1.8 million of these sheets a year make the rotor cores of a servo motor, 300 to a core 150 mm long.

Ten rows of arc magnets are glued round the core. Each has an inner radius of 32.5 mm, spans 33 degrees and must sit at an even pitch of 36. The core is pressed on a shaft seat of 36.05 mm with a keyway 6 mm wide and 2.3 deep, and passes 54 N m at peak. The joint starts and stops all day, so low inertia is worth having. The sheet is to be cut from the disc left over from the stator's 74 mm bore, in the same press tool. Magnetic flux runs from each magnet to its neighbours through the iron just beneath them.

Using the stator's waste disc sets the material, 0.5 mm M400-50A, and makes the sheet almost free of material cost.

The body is 65 mm across to suit the magnets. Between two magnets there are 3 degrees, or 1.7 mm, so ten ribs 1.5 mm wide and 1 mm high fit there. Each magnet is pushed against the rib on the same side while the glue sets, which keeps the pitch even.

Ten 6 mm holes on a 48 mm circle cut inertia. They lie behind the middles of the magnets, where the flux parts to either side, and 5.5 mm of iron remains outside them.

The 36 mm bore gives 0.05 of press fit. A tab 5.9 mm wide and 2 high enters the keyway and lines up the sheets. Even if it carried the whole 54 N m alone, it would see only 54,000 / 17 / (2 x 150) = 11 MPa.

The part in FreeCAD (millimetres):

```python
"""Rotor lamination."""

import FreeCAD as App
import Part
from FreeCAD import Vector

SHEET = 0.5
CORE_SEAT_D = 36
TAB_WIDTH, TAB_DEPTH = 6, 2  # the rotor laminations' key
STATOR_BORE = 74
POLES = 10
AIR_GAP = 0.7
BAND = 0.3
MAGNET_THICKNESS = 3.5
MAGNET_D = STATOR_BORE - 2 * (AIR_GAP + BAND)
ROTOR_D = MAGNET_D - 2 * MAGNET_THICKNESS
ROTOR_RIB, ROTOR_RIB_HEIGHT, ROTOR_HOLE, ROTOR_HOLE_CIRCLE = 1.5, 1, 6, 48
POLE_PITCH = 360 / POLES
TAB_PLAY = 0.1

ORIGIN = Vector(0, 0, 0)
Z = Vector(0, 0, 1)


def rounded_plate(x, y, length, width, radius):
    plate = Part.makeBox(length, width, SHEET, Vector(x - length / 2, y - width / 2, 0))
    upright = [e for e in plate.Edges if e.BoundBox.ZLength > SHEET / 2]
    return plate.makeFillet(radius, upright)


lamination = Part.makeCylinder(ROTOR_D / 2, SHEET)

# ribs that place the magnets
rib = rounded_plate(ROTOR_D / 2, 0, 2 * ROTOR_RIB_HEIGHT, ROTOR_RIB, 0.3)
ribs = [rib.rotated(ORIGIN, Z, i * POLE_PITCH) for i in range(POLES)]
lamination = lamination.multiFuse(ribs).removeSplitter()

# the seat's seam lies under the tab
core_seat = Part.makeCylinder(CORE_SEAT_D / 2, SHEET).rotated(ORIGIN, Z, 90)
lamination = lamination.cut(core_seat)

tab = rounded_plate(0, CORE_SEAT_D / 2, TAB_WIDTH - TAB_PLAY, 2 * TAB_DEPTH, 0.5)
lamination = lamination.fuse(tab).removeSplitter()

hole = Part.makeCylinder(ROTOR_HOLE / 2, SHEET, Vector(ROTOR_HOLE_CIRCLE / 2, 0, 0))
holes = [hole.rotated(ORIGIN, Z, (i + 0.5) * POLE_PITCH) for i in range(POLES)]
lamination = lamination.cut(holes)

result = lamination
Part.show(result)
```
